Lower shell of a robot's turning body, white and in full view. Heights are from the table, radii from the pan axis; front is 270°.

- Bearing: outer ring Ø27, heights 4.7 to 8.7, held both ways. A push tips it with 3.1 N·m.
- Fixed foot below, outside radius 11: 3.5 high at most, except a stop wall at radii 15.6 to 17.6, 4.9 high, with ends at 9 and 171°. The body must stop 92° each way.
- Light band above: Ø68.5, seated at 12.8. Its lip, Ø64.8, reaches 11.7 and has a 1.1 slot at the back.
- Chassis deck: underside at 12.5; two screws at radius 23, 21 and 165°, each through a recess in the underside, 0.5 deep and Ø4.6 at its floor, by which the bowl's bosses locate the deck.
- Three 25 mm screws from below at radius 22.7, 42/138/270°, heads seated at 6.5.
- Loudspeaker: oval 24 × 15, facing down, centre at radius 22.8, −17°, front at 8.3 on a soft gasket.
- Lead spiral above the bearing, to radius 12.9, leaving at the back.
- Cooling air enters here; the cabin reaches 70 °C.
- 20,000 a year.

Holding a steel ring in a thin plastic shell is the hard part here. The bowl is moulded in PC-ABS, which stands a hot car, and the end of its bearing seat is then swaged hot under the outer ring. That leaves a rim 0.8 mm thick that reaches 0.9 mm under the ring. The tipping moment puts 4 × 3100 / (π × 27²) = 5.4 N/mm on it. The seat's draft makes it a press of 0.08 mm at the top.

The shell is 1.7 mm thick and well rounded below. Above the bearing, a low drum wall of 13.4 mm radius keeps the lead's spiral in place, with a 6.8 mm gap at the back for its exit. The foot's stop wall runs in a channel under the bowl, and a lug across the front of that channel meets the wall's two ends.

Bosses for the long screws seat their heads at 6.5 mm and stand up to the deck, which rests on them. Seven sound slots lie under the loudspeaker and nine air slots at the back, all hidden underneath.

The model, in CadQuery:

```python
"""Bowl. As moulded, the rim of the bearing's seat stands straight; a hot punch then turns it in under the outer ring."""

import math
import cadquery as cq

DRAFT = 0.6  # hidden bosses and ribs
LEAN = math.tan(math.radians(DRAFT))
PILOT, CLEAR, HEAD_ROOM, BOSS = 1.6, 2.3, 4.4, 4.2
BEARING_D = 27
BEARING_W = 4
BEARING_Z = 4.7
OUTER_LAND = 12.6
FLANGE_T = 1
LUG_HALF = 7
BEARING_TOP = BEARING_Z + BEARING_W
FLANGE_TOP = BEARING_TOP + FLANGE_T
DRUM_R = 13.4
DRUM_TOP = 11.5
DRUM_GAP = 6.8
WALL = 1.7
BODY_R, BOWL_Z, BOWL_ROUND = 34.25, 3.7, 7.7
BAND_Z = 12.8
SEAM = 0.15  # chamfer on each edge of a seam
SEAT_R, RIM_Z, CHANNEL_R, CHANNEL_Z = 15, 3.9, 18.2, 5.2  # the bearing's seat, and the channel that the foot's stop runs in
VENTS = 9
VENT_W = 1.2
INLET_VENT = (23.5, 5.5, 60)
BAND_LIP_R = 31.4
RIB_T = 0.9
TIE_R, TIE_ANGLES, TIE_Z = 22.7, (-90, 42, 138), 6.5  # the three long screws
DECK_Z = 12.5
DECK_TOP = 14
DECK_SCREW_R, DECK_SCREW_ANGLES, SPIGOT_H = 23, (21, 165), 0.5
SPEAKER_ANGLE, SPEAKER_R, SPEAKER_L, SPEAKER_W = -17, 22.8, 24, 15
SPEAKER_SEAT = 7.6
SPEAKER_Z = 8.3
SPEAKER_RIM = 1.8


def polar(radius, angle):
    return radius * math.cos(math.radians(angle)), radius * math.sin(math.radians(angle))


def circle_of(radius, angles):
    return [polar(radius, angle) for angle in angles]


def pins(places, d, root, tip, draft=DRAFT):
    """Bosses or holes of diameter d at the tip, which widen toward the root by the draft."""
    length = abs(tip - root)
    wide = d / 2 + length * math.tan(math.radians(draft))
    pin = cq.Solid.makeCone(wide, d / 2, length, cq.Vector(0, 0, root), cq.Vector(0, 0, tip - root))
    return cq.Workplane("XY").pushPoints(places).eachpoint(lambda loc: pin.moved(loc), True)


def pilots(places, mouth, end):
    """Pilot holes for the 2 mm screws, with a lead-in; they have their size 3 mm in."""
    bores = pins(places, PILOT - 2 * LEAN * (abs(end - mouth) - 3), mouth, end)
    lead_ins = pins(places, PILOT, mouth, mouth + math.copysign(0.4, end - mouth), draft=35)
    return cq.Workplane("XY").union(bores).union(lead_ins)


def turned(*points, rounds=()):
    """Half a section in radius and height, revolved; rounds: (number of a corner, radius)."""
    outline = cq.Sketch().polygon([*points, points[0]])
    for corner, radius in rounds:
        nearest = cq.selectors.NearestToPointSelector((*points[corner], 0))
        outline = outline.vertices(nearest).fillet(radius).reset()
    return cq.Workplane("XZ").placeSketch(outline).revolve(360, (0, 0, 0), (0, 1, 0))


def sector(inner, outer, start, end, z, height):
    """A piece of a ring, between two angles."""
    middle = (start + end) / 2
    return (
        cq.Workplane("XY", origin=(0, 0, z))
        .moveTo(*polar(inner, start))
        .threePointArc(polar(inner, middle), polar(inner, end))
        .lineTo(*polar(outer, end))
        .threePointArc(polar(outer, middle), polar(outer, start))
        .close()
        .extrude(height)
    )


def vents(radius, length, spread, z, height):
    """A fan of slots at the back."""
    return (
        cq.Workplane("XY", origin=(0, 0, z))
        .polarArray(radius, 90 - spread / 2, spread, VENTS)
        .slot2D(length, VENT_W)
        .extrude(height)
    )


def speaker_plane(z):
    return cq.Workplane("XY", origin=(0, 0, z)).transformed(rotate=(0, 0, SPEAKER_ANGLE))


TIES = circle_of(TIE_R, TIE_ANGLES)
DECK_SCREWS = circle_of(DECK_SCREW_R, DECK_SCREW_ANGLES)


def bowl_line(inset):
    """The bowl's underside and side, so far inside its outer face."""
    return [(SEAT_R - 0.5, CHANNEL_Z + inset), (CHANNEL_R + inset / 2, CHANNEL_Z + inset), (CHANNEL_R + 1 + inset / 2, BOWL_Z + inset),
            (BODY_R - 0.2 - inset, BOWL_Z + inset), (BODY_R - inset, BAND_Z - SEAM)]


def bowl_room(inset, top):
    return turned(*bowl_line(inset), (BODY_R - inset, top), (SEAT_R - 0.5, top), rounds=[(3, BOWL_ROUND - inset)])


GRILLE = [(SPEAKER_R + 1, 2.6 * k) for k in range(-3, 4)]
SEAT_BORE = BEARING_D / 2  # seat of a 6704 bearing: its draft makes it a press of 0.08 at the top
swaged = True

under = BOWL_Z + 0.5
stock = (BEARING_Z - RIM_Z) * (SEAT_BORE ** 2 - OUTER_LAND ** 2) / (SEAT_R ** 2 - SEAT_BORE ** 2)
rim = ([(SEAT_BORE, BEARING_Z), (OUTER_LAND, BEARING_Z), (OUTER_LAND, RIM_Z), (SEAT_R - 0.03, RIM_Z)] if swaged else
       [(SEAT_BORE, BEARING_Z), (SEAT_BORE + 0.02, RIM_Z - stock + 0.3), (SEAT_BORE + 0.2, RIM_Z - stock), (SEAT_R - 0.04, RIM_Z - stock)])

# what stands on the floor
bowl = (
    cq.Workplane("XY")
    .union(pins(TIES, HEAD_ROOM + 2.4, under, TIE_Z + WALL))
    .union(pins(TIES, BOSS + 0.6, TIE_Z, DECK_Z))
    .union(pins(DECK_SCREWS, BOSS + 0.2, under, DECK_Z + SPIGOT_H))
)
bowl = bowl.union(  # loudspeaker pocket
    speaker_plane(under)
    .pushPoints([(SPEAKER_R, 0)])
    .slot2D(SPEAKER_L + 2.7, SPEAKER_W + 2.7, 90)
    .extrude(SPEAKER_Z + SPEAKER_RIM - 0.4 - under, taper=1)
)
for grow, level in ((0.3, SPEAKER_SEAT), (-3, under)):
    bowl = bowl.cut(
        speaker_plane(level)
        .pushPoints([(SPEAKER_R, 0)])
        .slot2D(SPEAKER_L + grow, SPEAKER_W + grow, 90)
        .extrude(6, taper=-1)
    )
key_h = BAND_Z - under
bowl = bowl.union(  # key for the band
    cq.Workplane("XY", origin=(0, 0, under))
    .pushPoints([(0, BAND_LIP_R + 1)])
    .rect(RIB_T + 2 * key_h * LEAN, 2 + 2 * key_h * LEAN)
    .extrude(key_h, taper=DRAFT)
)
bowl = bowl.intersect(bowl_room(WALL / 2, DECK_TOP))

# the shell
bowl = bowl.union(
    turned(*bowl_line(0), (BODY_R - SEAM, BAND_Z), (BODY_R - WALL, BAND_Z), *bowl_line(WALL)[-2::-1],
           rounds=[(3, BOWL_ROUND), (7, BOWL_ROUND - WALL)])
)

# the bearing's seat, and over it the drum that the lead's spiral lies in
bowl = bowl.union(
    turned(*rim, (SEAT_R, CHANNEL_Z), (SEAT_R, CHANNEL_Z + WALL), (DRUM_R + 1.2, DRUM_TOP), (DRUM_R + 0.05, DRUM_TOP), (DRUM_R, FLANGE_TOP),
           (OUTER_LAND, FLANGE_TOP), (OUTER_LAND, BEARING_TOP), (SEAT_BORE - BEARING_W * LEAN, BEARING_TOP))
)
bowl = bowl.cut(
    cq.Workplane("XY", origin=(0, DRUM_R, FLANGE_TOP))
    .box(DRUM_GAP, 4, DRUM_TOP - FLANGE_TOP, centered=(True, True, False))
)
bowl = bowl.union(  # meets the foot's stops
    sector(SEAT_R - 0.3, CHANNEL_R + 1, -90 - LUG_HALF, -90 + LUG_HALF, RIM_Z, CHANNEL_Z + 0.2 - RIM_Z)
)
bowl = (
    bowl.cut(pins(TIES, HEAD_ROOM, BOWL_Z, TIE_Z))
    .cut(pins(TIES, CLEAR, DECK_Z, TIE_Z))
    .cut(pilots(DECK_SCREWS, DECK_Z + SPIGOT_H, BOWL_Z + WALL))
)
bowl = bowl.cut(  # sound slots
    speaker_plane(BOWL_Z)
    .pushPoints([at for at in GRILLE if abs(at[1]) < 6])
    .slot2D(7, 1.4)
    .pushPoints([at for at in GRILLE if abs(at[1]) >= 6])
    .slot2D(5.4, 1.4)
    .extrude(SPEAKER_SEAT - BOWL_Z)
)
bowl = bowl.cut(vents(*INLET_VENT, BOWL_Z, WALL + 0.5))

result = bowl
```
